Grippers and clamps bolt to this plate, the moving face of an air slide. Take the centre of the tool face as datum, z toward the slide.

- **Tools:** four No. 10-32 screws at x = ±15.9, y = ±9.5, changed often, on a flat face with nothing proud.
- **Guides:** two 9.525 mm shafts at x = ±27, ending at z = 7.3, with No. 10-32 threads in their ends. The screw heads are 7.9 x 4.8 mm.
- **Rod:** 1/4-28, at the centre, clamped by two jam nuts 4 mm thick and 11.1 mm across flats. It must find its own centre first, within 0.3 mm. A 7/16 in socket turns the outer nut.
- **Room:** another plate lies at z = 10, with a 25.4 mm hole round the rod and its inner nut and 11 mm holes round the shafts, and a wall may stand at y = 15.9.

It lifts with up to 431 N, pushes with 485 N and carries 9 kg. A hard landing is estimated at 5.4 kN. Make 1,000 a year.

Tools are changed often, so the threads have to last: the plate is mild steel, milled from flat bar, ground on the tool face and then blackened. It is 76.2 x 30 x 9.5 mm, which leaves 0.5 mm to the plate behind and 0.9 mm to the wall.

The shafts stand in 9.55 mm seats, 2.2 mm deep. These are cut in one set-up with the rod's hole, so the spacing is true. That hole is 7.1 mm, which lets the rod settle 0.37 mm to any side before its nuts are tightened.

The outer nut lies in a counterbore 17.5 mm wide and 5.5 mm deep, with room for the socket. The 4 mm of plate that it clamps carries the lift and the hard landing: 5,400 / (π x 11.1 x 4) = 39 MPa in shear. Bending loads it more. The nut bears at a mean diameter of 9.1 mm, 4.2 mm inside the counterbore's wall: 5,400 x 4.2 / (π x 17.5 x 4² / 6) = 155 MPa, and the steel yields at 235 MPa. The shaft screws' heads lie in counterbores 5 mm deep, so the tool face stays clear.

The model, in build123d:

```python
"""Tooling plate."""

from collections import namedtuple
from build123d import *

INCH = 25.4
BELOW = (Align.CENTER, Align.CENTER, Align.MAX)
Thread = namedtuple("Thread", "d pitch drill")
TEN_THREAD = Thread(4.83, INCH / 32, 4.05)  # No. 10-32 UNF
SHAFT_X = 27  # from the rod to each shaft
EDGE = 0.3  # edge break and lead-in
TAP_MOUTH = 0.2  # countersink beyond a thread's major diameter
COUNTERBORE, SCREW_CLEAR = INCH * 11 / 32, 5.1  # for No. 10 socket screws
BLOCK_W = 3 * INCH
TOOL_T, TOOL_CORNER = INCH * 3 / 8, 0.5
TOOL_DEPTH = 30  # it runs clear of a wall at y = 15.9
ROD_HOLE = 7.1  # the rod finds its own place in it before its two nuts clamp the plate
NUT_SINK_D, NUT_SINK = 17.5, 5.5  # for the lower of these nuts and a 7/16 in socket
SEAT_D, SEAT_DEPTH = 9.55, 2.2  # shaft seats
SHAFT_SCREW_SINK = 5
TOOL_HOLE_X, TOOL_HOLE_Y = 1.25 * INCH, 0.75 * INCH  # pitches of the tool face's four tapped holes
SHAFTS = [(-SHAFT_X, 0), (SHAFT_X, 0)]
TOOL_HOLES = [(i * TOOL_HOLE_X / 2, j * TOOL_HOLE_Y / 2) for i in (-1, 1) for j in (-1, 1)]


def bore(d, depth, start=0):
    """A flat-bottomed hole under each location."""
    with Locations((0, 0, -start)):
        Cylinder(d / 2, depth, align=BELOW, mode=Mode.SUBTRACT)


def countersink(d, size=EDGE):
    """A 90 degree lead-in at the mouth of a hole."""
    Cone(d / 2 - size, d / 2 + size, 2 * size, align=BELOW, mode=Mode.SUBTRACT)


def tap(thread, depth):
    """A thread at its major diameter, with its lead-in."""
    bore(thread.d, depth)
    countersink(thread.d, TAP_MOUTH)


def top(z):
    return Plane.XY.offset(z)


def underside(z=0):
    return Plane((0, 0, z), x_dir=(1, 0, 0), z_dir=(0, 0, -1))


with BuildPart() as plate:
    with BuildSketch() as outline:
        Rectangle(BLOCK_W, TOOL_DEPTH)
        chamfer(outline.vertices(), TOOL_CORNER)
    extrude(amount=TOOL_T)
    faces = plate.faces().sort_by(Axis.Z)
    chamfer(faces[0].edges() + faces[-1].edges(), EDGE)
    with Locations(top(TOOL_T)):
        bore(ROD_HOLE, TOOL_T)
        countersink(ROD_HOLE)
        with Locations(*TOOL_HOLES):
            tap(TEN_THREAD, TOOL_T)
        with Locations(*SHAFTS):
            bore(SEAT_D, SEAT_DEPTH)
            countersink(SEAT_D)
            bore(SCREW_CLEAR, TOOL_T)
    with Locations(underside()):
        bore(NUT_SINK_D, NUT_SINK)
        countersink(NUT_SINK_D)
        with Locations(*TOOL_HOLES):
            countersink(TEN_THREAD.d, TAP_MOUTH)
        with Locations(*SHAFTS):
            bore(COUNTERBORE, SHAFT_SCREW_SINK)
            countersink(COUNTERBORE)

result = plate.part
```
